Eight hundred benchtop instruments a year each need one light band round the front and both sides, which glows as a status lamp and sinks 117 mm as the door. Measured from the instrument's middle and the top of its carrying yoke, which is 510 mm wide and has M4 threads at x ±245, y -252 and 262, and x ±198, y -307, the raised band reaches up to a screen at height 124 and back to a panel at y 281; lamps on it shine up in front of a wall that starts at height 4. It sinks into covers that narrow downwards by 0.6° a side from a rim at height 6, 518 mm wide inside with 51 mm corners and front at y -321; a hand on the rising edge meets 28 N (55 N drive less 27 N weight), and wiping is with 70% ethanol.

The band has to pass light evenly and slide into a narrow pocket. Opal polycarbonate spreads the lamps' light and is tough enough for a door. Its resistance to ethanol, unpainted, is still to be tested.

The wall is 4 mm thick all round, so that it glows evenly. It is 514 mm wide at the top and leans by 0.6° like the covers, which keeps 2 mm of clearance when it is down. Both faces lean the same way, so the injection mould opens along the height. The lower edge stays 6 mm below the covers' rim even when raised, so gate marks there are hidden.

That edge stands on the yoke, and the 28 N from a caught hand runs straight down the wall. Six lugs, 18 mm square, hold it down. At 3 mm thick they stay 1 mm below the edge of the fixed wall behind the band. Their 5.2 mm holes leave 0.6 mm of play round the screws for centring.

CAD program (CadQuery, mm):

```python
"""Visor."""

import cadquery as cq

SIDES = (-1, 1)
WIDTH, DEPTH = 526, 650
FRONT_R = 55
UPPER_Z = 360
WALL, DRAFT = 4, 0.6  # the upright skins lean by their draft
FLANGE_T = 3
VISOR_IN, VISOR_END, VISOR_TOP = 6, 279, UPPER_Z - 1
YOKE_Z = 236


def pairs(x, ys):
    return [(s * x, y) for s in SIDES for y in ys]


VISOR_LUGS = pairs(245, (-252, 262)) + pairs(198, (-307,))


def outline(inset):
    """The body's plan, so far inside its skin."""
    return (
        cq.Sketch()
        .rect(WIDTH - 2 * inset, DEPTH - 2 * inset)
        .vertices("<Y")
        .fillet(FRONT_R - inset)
        .reset()
    )


height = VISOR_TOP - YOKE_Z


def drafted(sketch):
    """The sketch at the top, drawn with draft down to the foot."""
    return (
        cq.Workplane("XY", origin=(0, 0, height))
        .placeSketch(sketch)
        .extrude(-height, taper=DRAFT)
    )


def visor_room():
    return drafted(outline(VISOR_IN + WALL))


# open at the rear
rear = cq.Workplane("XY", origin=(0, VISOR_END, 0)).box(
    2 * WIDTH, DEPTH, 4 * height, centered=(True, False, True)
)

lugs = (
    cq.Workplane("XY")
    .pushPoints(VISOR_LUGS)
    .rect(18, 18)
    .extrude(FLANGE_T)
    .edges("|Z")
    .fillet(2)
)
holes = cq.Workplane("XY").pushPoints(VISOR_LUGS).circle(2.6).extrude(FLANGE_T)

result = (
    drafted(outline(VISOR_IN))
    .cut(visor_room())
    .cut(rear)
    .union(lugs.cut(holes))
)
```
